The lid of a cleaner's dust bin leaks without a gasket. Suction inside is up to 2.7 kPa, and owners open the lid every few days. Datum: robot's centre, y forward, z from the floor.

The gasket is fixed to the lid's flat underside, at z 64 when shut. It closes on a landing at z 62.45:
- sides: x ±96.4 to ±98.1
- front: y -67.4 to -69.0
- rear: y -120.4 to -124.2

The rear corners are cut off by a circle of radius 156.2. The lid's filter box, 120 wide, has its front at y -71.3 and a 0.9 radius at its root. At the front the lid's air spout, x -59 to -25, interrupts the landing, and has a seal of its own. That seal's seat, x -61.5 to -22.5, cuts the landing and the lid's edge back to about y -67.8.

A light spring catch with 0.3 of play holds the lid, so the gasket must be soft. We need 20,000 a year.

The shut lid leaves 64 - 62.45 = 1.55 mm for the gasket. I use soft foam 2.5 thick, squeezed by 0.95, or 38 %. The foam lifts the lid's rear by the catch's play of 0.3, which leaves at least 0.65, or 26 %, there. That takes up unevenness in two large mouldings, and a light catch can still hold it.

It is flat, so a steel-rule die cuts it from sheet, with no mould.

The strip is 3.3 wide. On the front and sides only about 1.5 of this bears on the landing, and the rest gives the glue a hold on the lid. It can't be much wider, as the filter box is only 0.45 from its inner edge. That edge already lies on the box's root radius, which lifts the soft foam by only 0.12, inside the landing. The outer edge keeps at least 0.2 inside the landing's outer edge, so that the foam doesn't catch as the lid comes down.

The ring is open where the spout passes, and its two ends butt against the spout's sides. There the front edge steps back by 0.4, to stay behind the seat of the spout's seal.

CAD program (FreeCAD, mm):

```python
"""Lid seal, not squeezed. x and y are the robot's; z starts at the free underside, and the face at z 2.5 is glued to the lid."""

import FreeCAD as App
import Part
from FreeCAD import Vector

BODY_R = 157.5
INTAKE_X = (-59, -25)
SEAL_SEAT = 1.5
BIN_X = 99.2
BIN_Y = -66.25
LID_END_Y = -124
LID_SEAL_T = 2.5


def disc(d):
    return Part.Face(Part.Wire(Part.makeCircle(d / 2)))


def rect(x0, x1, y0, y1):
    return Part.makePlane(x1 - x0, y1 - y0, Vector(x0, y0, 0))


BIN_R = BODY_R - 0.2


def bin_outline(less=0.0):
    return disc(2 * (BIN_R - less)).common(rect(-BIN_X + less, BIN_X - less, -170, BIN_Y - less))


def spout_seat():
    return INTAKE_X[0] - 2.5, INTAKE_X[1] + 2.5


def lid_seal_outline():
    outer, inner = (bin_outline(1.3 + less).common(rect(-105, 105, LID_END_Y + 0.2 + less, 0)) for less in (0, 3.3))
    seal = outer.cut(inner)
    seal = seal.cut(rect(*INTAKE_X, BIN_Y - 6, BIN_Y))
    return seal.cut(rect(*spout_seat(), BIN_Y - SEAL_SEAT - 0.2, BIN_Y))


sketch = lid_seal_outline()
thickness = LID_SEAL_T

result = sketch.extrude(Vector(0, 0, thickness))
Part.show(result)
```
